A sprocket with its roller chain stands up through an opening in a steel table, inside a machine's body. Cables run close behind it. This guard keeps cables and a mechanic's hand off the rim of the chain, above and at both sides.

- The sprocket's axis is 98 mm above the table. The chain's outside runs at a radius of 127 mm and is 17 mm wide.
- The opening reaches 135 mm either side of the axis. The body's walls are 176 mm either side.
- Brackets end 24 mm ahead of the chain's middle, and upright cables start 38 mm behind it. Bolt ends reach 18 mm behind it.
- On each side one 4 mm cable passes forward, 158 mm from the axis and 133 mm above the table, and another crosses over the chain 288 mm above the table.
- The table has a 3.2 mm hole for a tapping screw 161 mm either side of the axis, 2 mm behind the chain's middle.
- It carries only its own weight and a stray cable. 300 a year.

The rim needs cover above and at both sides, so a bridge over it is enough, and a bridge is one strip with four folds. I cut it from 2 mm galvanised sheet, which needs no paint inside the body.

The strip is 44 mm wide, from 20 mm ahead of the chain's middle to 24 mm behind. That clears the brackets by 4 mm and covers the bolt ends. Its top is 240 mm above the table, which leaves 13 mm over the chain. The legs are 292 mm apart outside, 17 mm clear of the chain at each side, and they land on the table beyond the opening.

Each foot turns outward and ends 174 mm from the axis, 2 mm short of the body's wall. One 4.5 mm hole in each foot takes a tapping screw, so only two screws hold the guard when the chain needs work. But it must rise 225 mm to clear the chain, and two cables cross 48 mm above its top and two more pass over its feet. Each of these four cables needs a plug behind the guard, to be parted before the guard is lifted.

The bridge is open in front and behind. From there fingers can still reach the points where the chain runs onto the sprocket, 59 mm above the table. So the machine must be unplugged before its body is opened, and a label where it opens must say so.

The part in OpenSCAD (millimetres):

```openscad
/* Chain hood. Drawn upside down: the outside of its top is z = 0, and its feet stand on the steel table at z = 240.
x = 0 is at the sprocket's axis, and y = 0 is 2 mm behind the chain's middle. The steel table's top is DECK_TOP; TABLE_TOP is that of a 3 mm shell over it. */

$fn = 96;
eps = 0.01;

CLEAR = 4.5;  // M4 clearance hole, ISO 273 medium
TABLE_TOP = 900;

WALL = 3;
BRACKET = 2;
DECK_TOP = TABLE_TOP - WALL;
HOOD_W = 44;
HOOD_HALF = 146;
HOOD_TOP = 1137;
HOOD_SCREWS_X = [-161, 161];

high = HOOD_TOP - DECK_TOP;
foot = 28;
r = BRACKET;  // inside radius of the bends

function arc(c, r, from, to, n = $fn / 4) =
    [for (i = [0:n]) let (a = from + (to - from) * i / n) c + r * [cos(a), sin(a)]];

// Half of the folded strip, seen along y: top, leg and foot.
module half_section() {
    top_bend = [HOOD_HALF - BRACKET - r, BRACKET + r];
    foot_bend = [HOOD_HALF + r, high - BRACKET - r];
    polygon(concat(
        [[-eps, 0]],
        arc(top_bend, r + BRACKET, -90, 0),
        arc(foot_bend, r, 180, 90),
        [[HOOD_HALF + foot, high - BRACKET], [HOOD_HALF + foot, high]],
        arc(foot_bend, r + BRACKET, 90, 180),
        arc(top_bend, r, 0, -90),
        [[-eps, BRACKET]]
    ));
}

difference() {
    rotate([90, 0, 0])
        linear_extrude(HOOD_W, center = true) {
            half_section();
            mirror([1, 0]) half_section();
        }
    for (x = HOOD_SCREWS_X)
        translate([x, 0, high - BRACKET - eps])
            cylinder(d = CLEAR, h = BRACKET + 2 * eps);
}
```
